This cover closes a warehouse robot's front, from 22 mm above the floor up to a slot for lights and scanners. Sizes are from the robot's middle and the floor. Side panels, 650 mm apart over their outsides, end 334 mm forward. M4 threads for the cover lie in upright faces 472 mm forward, at 197 mm to each side, and 322 mm to each side, at 349 mm forward, all at heights of 36 and 173 mm. A contact edge 362 mm wide, 24 to 44 mm up, has its face at 480 mm and must touch first. Cameras look out through a 100 x 56 mm tinted window at 157 mm; a main switch sits at 93 mm. Lights start 63 mm behind the skin, and nothing may rise over 210 mm. A 60 mm square scanner, set diagonally, stands up through one corner, 263 mm across and 413 mm forward. The cover above has 120 mm corners. We need 300 a year, and 300 more for the rear with other openings.

A cover 650 mm wide, 600 bodies a year in two versions: an injection mould that size is hard to repay. I vacuum form ABS on one mould and rout the openings, so front and rear share the tool. The form is 140 mm deep and about doubles the sheet's area, so 6 mm sheet goes in to leave walls of 3 mm on average. The first formings must be measured at the corners, where the sheet thins most.

The form is pulled off along the robot's length, so sides and top have 1.1° of draft. Corners are 120 mm to match the cover above, and a 14 mm edge leads into the top, where a ledge at 205 mm runs 62 mm in to the lights. The ledge also stiffens the wall. It is cut away round the scanner.

The nose lies at 475 mm, 5 mm behind the contact edge, which comes out through a 370 mm notch up to 45 mm. The cameras' opening is 88 x 50 mm, so the window laps behind it and can be bonded. The switch gets 84 x 46 mm. Eight 5 mm holes take the M4 screws, with play for the plastic's spread and movement.

The part in build123d (millimetres):

```python
"""End shell. The origin is at the robot's middle, on the floor; forward is -y."""

import math
from build123d import *

SIDES = (-1, 1)
LENGTH = 950
WIDTH = 650
CORNER_R = 120
CORNER_X, CORNER_Y = WIDTH / 2 - CORNER_R, LENGTH / 2 - CORNER_R
SHELL_LOW, SHELL_TOP, SHELL_EDGE_R, SHELL_T = 22, 205, 14, 3
SEAM_Y = 335
DRAFT = 1.1  # of the sides and the top
SLOT_DEPTH = 63
SHELL_SCREW_Z, COVER_HOLE = (36, 173), 5
END_SCREW_X = 197
CORNER_SCREW_Y = 349
NOTCH_W, NOTCH_TOP = 370, 45
WINDOW_W = 88
WINDOW_H = 50
WINDOW_Z = 157
HATCH_W, HATCH_H, HATCH_Z = 84, 46, 93
LIDAR_CUT, LEDGE_CUT = (222, 303, 453), 10  # in the ledge: from x, to x, out to y; depth


def outline(inset):
    """The body's plan, inset from the skin."""
    return RectangleRounded(WIDTH - 2 * inset, LENGTH - 2 * inset, CORNER_R - inset)


def shell_side(y):
    """Half the front shell's width, where its sides leave the corners with their draft."""
    return CORNER_X + CORNER_R / math.cos(math.radians(DRAFT)) + (y + CORNER_Y) * math.tan(math.radians(DRAFT))


def end_shell_form(inset, low, back):
    """The front shell's body, inset from the skin, from z = low and back to that y."""
    with BuildPart() as form:
        with BuildSketch(Plane.XY.offset(low)) as plan:
            nose, rear = inset - LENGTH / 2, back + 2 * SHELL_EDGE_R
            Polygon(*[(s * (shell_side(y) - inset), y) for s, y in ((-1, nose), (1, nose), (1, rear), (-1, rear))], align=None)
            fillet(plan.vertices().group_by(Axis.Y)[0], CORNER_R - inset)
        extrude(amount=SHELL_TOP - low + 20)
        split(bisect_by=Plane((0, -SEAM_Y, SHELL_TOP - inset)).rotated((DRAFT, 0, 0)), keep=Keep.BOTTOM)
        fillet(form.faces().sort_by(Axis.Z)[-1].edges(), SHELL_EDGE_R - inset)
        split(bisect_by=Plane.XZ.offset(-back), keep=Keep.TOP)
    return form.part


def ledge_opening():
    """Inside the ledge, with the lidar's notch."""
    with BuildSketch(Plane.XY.offset(SHELL_TOP - LEDGE_CUT)) as opening:
        outline(SLOT_DEPTH - 1)
        with Locations(((LIDAR_CUT[0] + LIDAR_CUT[1]) / 2, 0)):
            RectangleRounded(LIDAR_CUT[1] - LIDAR_CUT[0], 2 * LIDAR_CUT[2], 40)
    return opening.sketch


FRONT_OPENINGS = [(WINDOW_W, WINDOW_H, (0, WINDOW_Z)), (HATCH_W, HATCH_H, (0, HATCH_Z))]


def face_openings(sizes):
    with BuildSketch(Plane.XZ.offset(LENGTH / 2)) as openings:
        for width, height, place in [*sizes, (NOTCH_W, 2 * (NOTCH_TOP - SHELL_LOW), (0, SHELL_LOW))]:
            with Locations(place):
                RectangleRounded(width, height, 4)
    return openings.sketch


openings = FRONT_OPENINGS

with BuildPart() as part:
    add(end_shell_form(0, SHELL_LOW, -SEAM_Y))
    add(end_shell_form(SHELL_T, 0, 10 - SEAM_Y), mode=Mode.SUBTRACT)
    extrude(ledge_opening(), amount=20, mode=Mode.SUBTRACT)
    extrude(face_openings(openings), amount=2 * SHELL_T, both=True, mode=Mode.SUBTRACT)
    with BuildSketch(Plane.XZ.offset(LENGTH / 2)):
        with Locations(*[(s * END_SCREW_X, z) for s in SIDES for z in SHELL_SCREW_Z]):
            Circle(COVER_HOLE / 2)
    extrude(amount=2 * SHELL_T, both=True, mode=Mode.SUBTRACT)
    with BuildSketch(Plane.YZ):
        with Locations(*[(-CORNER_SCREW_Y, z) for z in SHELL_SCREW_Z]):
            Circle(COVER_HOLE / 2)
    extrude(amount=WIDTH, both=True, mode=Mode.SUBTRACT)

result = part.part
```
